Closes the right side of the dust room under a sander's tilting table, and gives the table clamp something to grip. Depths are below the tilt axis; "out" is from the spindle, "along" is to its front or back.

- It tilts with the table, 45 degrees forward and 15 back.
- Carried by a trunnion whose face is 125 mm out, with M6 threads 36 deep, at 0 and 75 along.
- The table's underside comes down to 16 deep above it.
- A fixed 10 mm stud passes through, 95 deep. A pointer on it reads the angle at 114.
- At any tilt, a fixed M10 bolt 163 deep presses it with 380 N against an anvil 124.8 out.
- Front and rear baffles, outer faces 149 along, take M4 screws 111 out: front 25 and 37 deep, rear 26 and 80.
- Fixed surroundings: cheek from 131 out; deck 223 deep; pedestal up to 116 out and 36 along, its top 153 deep.
- 1,500 a year.

One folded sheet can be wall, clamp plate and scale. I use 3 mm DC01: thin enough to flex the 0.2 mm to the anvil, and it leaves 3 mm to the cheek.

The clamp presses at 163 mm radius, so the plate reaches 191 mm down and 152 mm to front and back, which keeps metal under the bolt at every tilt. Square lower corners would swing at 244 mm and strike the deck at 223. Rounded to 70 mm, they swing at 216.

Two flanges, folded inward, take the baffles. They end 92 mm down, because at 45 degrees the front one passes the pedestal with 4 mm to spare; 10 mm more would hit it.

The stud runs in an arc slot 11 mm wide, clear of it all round. The scale has a line every 5 degrees, longer ones every 15, and is marked by the laser that cuts the plate. The edges are brushed for the user's hands, and the plate is blackened.

The part in FreeCAD (millimetres):

```python
"""Right side plate."""

import FreeCAD as App
import Part
from FreeCAD import Vector
from math import cos, radians, sin

SIDES = (1, -1)
CLEAR = {4: 4.5, 5: 5.5, 6: 6.6, 8: 9, 10: 11}  # screw: clearance hole
EDGE_BREAK = 0.3  # on cut edges of sheet that a hand meets
RIGHT = Vector(1, 0, 0)
THICK = 3
TABLE_Z = 995
RIB_H = 20
TILT_Z, TILT_FORWARD, TILT_BACK = TABLE_Z - 4, 45, 15
PAD_DROP = TILT_Z - (TABLE_Z - RIB_H)  # drops are measured down from the tilt axis
TRUNNION_X = 113.5
TRUNNION_T = 11.5
STUD_R = 95
STUD_D = 10
SIDE_X, SIDE_Y, SIDE_DROP, SIDE_R = TRUNNION_X + TRUNNION_T, 152, 191, 70
SIDE_FLANGE, SIDE_FLANGE_DROP = 24, 92
SIDE_SCREWS = [(-75, -36), (0, -36), (75, -36)]  # y and z from the tilt axis, for the M6 screws into the trunnion
SCALE_R = 114
SCALE_STEP = 5
SCALE_TICKS = [(angle, 6 if angle % 15 else 10) for angle in range(-TILT_BACK, TILT_FORWARD + 1, SCALE_STEP)]
BAFFLE_SCREW_X = 111
FRONT_SCREW_DROPS = (25, 37)
REAR_SCREW_DROPS = (26, 80)


def deburred(sheet, thickness, bend_length):
    """A sheet piece with its outline and openings broken on both faces."""
    edges = []
    for edge in sheet.Edges:
        # the tangent lines of the bends run the full height, as do the free ends of the flanges
        bend_line = abs(edge.Length - bend_length) < 0.01 and edge.CenterOfMass.x > THICK - SIDE_FLANGE + 0.01
        if edge.Length > thickness + EDGE_BREAK and not bend_line:
            edges.append(edge)
    return sheet.makeChamfer(EDGE_BREAK, edges)


def holes(diameter, places, way, depth):
    """Round cutters that start at each place and run the given way."""
    return [Part.makeCylinder(diameter / 2, depth, place, way) for place in places]


def polar(radius, angle):
    """A point of the plane of y and z, about the tilt axis."""
    return Vector(0, radius * cos(radians(angle)), radius * sin(radians(angle)))


def stud_slot(width):
    """The arc that the stud runs in, clear of it all round."""
    start, end = 270 - TILT_FORWARD, 270 + TILT_BACK
    middle = (start + end) / 2
    inner, outer = STUD_R - width / 2, STUD_R + width / 2
    arcs = [
        Part.Arc(polar(inner, start), polar(inner, middle), polar(inner, end)),
        Part.Arc(polar(inner, end), polar(STUD_R, end) + polar(width / 2, end + 90), polar(outer, end)),
        Part.Arc(polar(outer, end), polar(outer, middle), polar(outer, start)),
        Part.Arc(polar(outer, start), polar(STUD_R, start) + polar(width / 2, start - 90), polar(inner, start)),
    ]
    return Part.Face(Part.Wire([arc.toShape() for arc in arcs]))


def bend_block(x, y, height, radius):
    """A block from the flange ends to x, as wide as y each way, with its two upright edges at x rounded."""
    start = THICK - SIDE_FLANGE
    block = Part.makeBox(x - start, 2 * y, height, Vector(start, -y, -SIDE_FLANGE_DROP))
    corners = [e for e in block.Edges if e.CenterOfMass.x > x - 0.01 and abs(e.CenterOfMass.y) > y - 0.01]
    return block.makeFillet(radius, corners)


def side_plate():
    """The right side plate about the tilt axis, its inner face at x = 0, with a flange for each baffle."""
    fold, top = 2 * THICK, -PAD_DROP - 0.5
    height = SIDE_FLANGE_DROP + top
    flanged = bend_block(THICK, SIDE_Y, height, fold).cut(bend_block(0, SIDE_Y - THICK, height, fold - THICK))

    relief, under = SIDE_Y - fold - 1.5, -SIDE_FLANGE_DROP - THICK
    neck = Part.makeBox(THICK, 2 * relief, THICK, Vector(0, -relief, under))
    lower = Part.makeBox(THICK, 2 * SIDE_Y, SIDE_DROP + under, Vector(0, -SIDE_Y, -SIDE_DROP))
    corners = [
        e for e in lower.Edges
        if abs(e.CenterOfMass.y) > SIDE_Y - 0.01 and e.CenterOfMass.z < -SIDE_DROP + 0.01
    ]
    lower = lower.makeFillet(SIDE_R, corners)

    plate = flanged.multiFuse([neck, lower]).removeSplitter()
    plate = plate.cut(stud_slot(STUD_D + 1).extrude(RIGHT * THICK))
    plate = deburred(plate, THICK, height)

    # round holes stay square
    cutters = holes(CLEAR[6], [Vector(0, y, z) for y, z in SIDE_SCREWS], RIGHT, THICK)
    for side, drops in zip(SIDES, (REAR_SCREW_DROPS, FRONT_SCREW_DROPS)):
        places = [Vector(BAFFLE_SCREW_X - SIDE_X, side * SIDE_Y, -drop) for drop in drops]
        cutters += holes(CLEAR[4], places, Vector(0, -side, 0), THICK)
    return plate.cut(cutters)


# the tilt scale
ticks = []
for angle, length in SCALE_TICKS:
    tick = Part.makeBox(0.3, length, 0.5, Vector(THICK - 0.3, SCALE_R, -0.25))
    ticks.append(tick.rotated(Vector(0, 0, 0), RIGHT, 270 - angle))

result = side_plate().cut(ticks)
Part.show(result)
```
